This is the tip of a laser cutting head: beam and nitrogen leave through it together. It is also the electrode that senses the distance to the sheet, so it must conduct.

It screws into a ceramic holder, 16.5 mm across, with an M8 x 0.75 thread right through its 9 mm. The holder's lower face is the datum, and the nozzle must close gas-tight against it at 15 bar. The sheet lies 13 mm below that face, and we cut with a gap of 1 mm. The beam narrows by 1 mm in every 10 to a focus at the sheet's surface, which the operator can shift 6 mm up or down. It must never touch the wall.

Expect spatter and reflected light. The operator changes nozzles by hand. New machines take 200 a year.

Copper conducts the sensing signal and carries off the heat of reflected light, and a small round part like this is turned from both ends.

The tip lies 13 - 1 = 12 mm below the holder. The outlet should be small to save gas, but the beam sets a limit. With the focus 6 mm low, the beam is 1.26 wide where the narrow bore begins, 12.55 above the focus. A bore of 1.5 clears that by 0.12 all round. It is 5.55 mm long; above it the bore opens to 4, where the beam is 2.45 at most.

A rim 15 across and 3 thick seals on the holder's face and gives the fingers a grip. Above it stand 4 mm of thread and a 1.5 mm relief groove, so the rim seats flat. Below it the body drops quickly to 7 across, then tapers to 3.5 at the tip. That leaves a 1 mm wall round the outlet and a small sensing face.

CAD program (build123d, mm):

```python
"""Nozzle, tip down on the Z axis. The holder's lower face lies at z = -176, not at the origin."""

import math
from collections import namedtuple
from build123d import *

CONE_TIP = -172
NOZZLE_TIP = -188
Feature = namedtuple("Feature", "kind side sizes")
FEATURES = []  # the features of the pieces built so far, in order


def feature(kind, side=None, **sizes):
    FEATURES.append(Feature(kind, side, sizes))


def chamfered(profile):
    """(diameter, z, chamfer) corners as (radius, z) points."""
    points, out = [Vector(p[0] / 2, p[1]) for p in profile], []
    for k, (corner, given) in enumerate(zip(points, profile)):
        cut = [corner + (other - corner).normalized() * given[2] for other in (points[k - 1], points[(k + 1) % len(points)])] if len(given) > 2 else [corner]
        out += [(p.X, p.Y) for p in cut]
    return out


def half_section(profile):
    return Face(Wire.make_polygon([(r, 0, z) for r, z in chamfered(profile)]))


def spun(profile):
    return Solid.revolve(half_section(profile), 360, Axis.Z)


def ring(bore, outside, z0, z1):
    return spun([(bore, z0), (outside, z0), (outside, z1), (bore, z1)])


def cut(*solids):
    add(list(solids), mode=Mode.SUBTRACT)


def turned(profile):
    revolve(half_section(profile), Axis.Z)
    feature("turned", profile=chamfered(profile))


def grooved(mouth, root, z0, z1):
    cut(ring(*sorted((root, mouth + math.copysign(0.2, mouth - root))), z0, z1))
    feature("groove", mouth=mouth, root=root, z0=z0, z1=z1)


def screw_cut(thread, relief=2.5):
    """A fine thread from its free end, with the relief groove behind it."""
    start, end = thread["from"][2], thread["to"][2]
    grooved(thread["d"], thread["d"] + (-1.6 if thread["male"] else 0.5), *sorted((end, end + math.copysign(relief, end - start))))
    feature("thread", d=thread["d"], pitch=thread["pitch"], male=thread["male"], start=start, end=end)


def thread(d, pitch, z0, z1, male):
    return {"male": male, "d": d, "pitch": pitch, "from": [0, 0, z0], "to": [0, 0, z1]}


NOZZLE_THREADS = [thread(8, 0.75, CONE_TIP + 1.5, CONE_TIP - 2.5, True)]
NOZZLE_STEP = -182

seat = CONE_TIP - 4
with BuildPart() as nozzle:
    turned([(1.5, NOZZLE_TIP), (3.5, NOZZLE_TIP), (7, seat - 6), (15, seat - 3), (15, seat), (8, seat), (8, seat + 5.5, 0.6), (4, seat + 5.5), (4, NOZZLE_STEP), (1.5, NOZZLE_STEP - 0.45)])
    screw_cut(NOZZLE_THREADS[0], relief=1.5)

result = nozzle.part
```
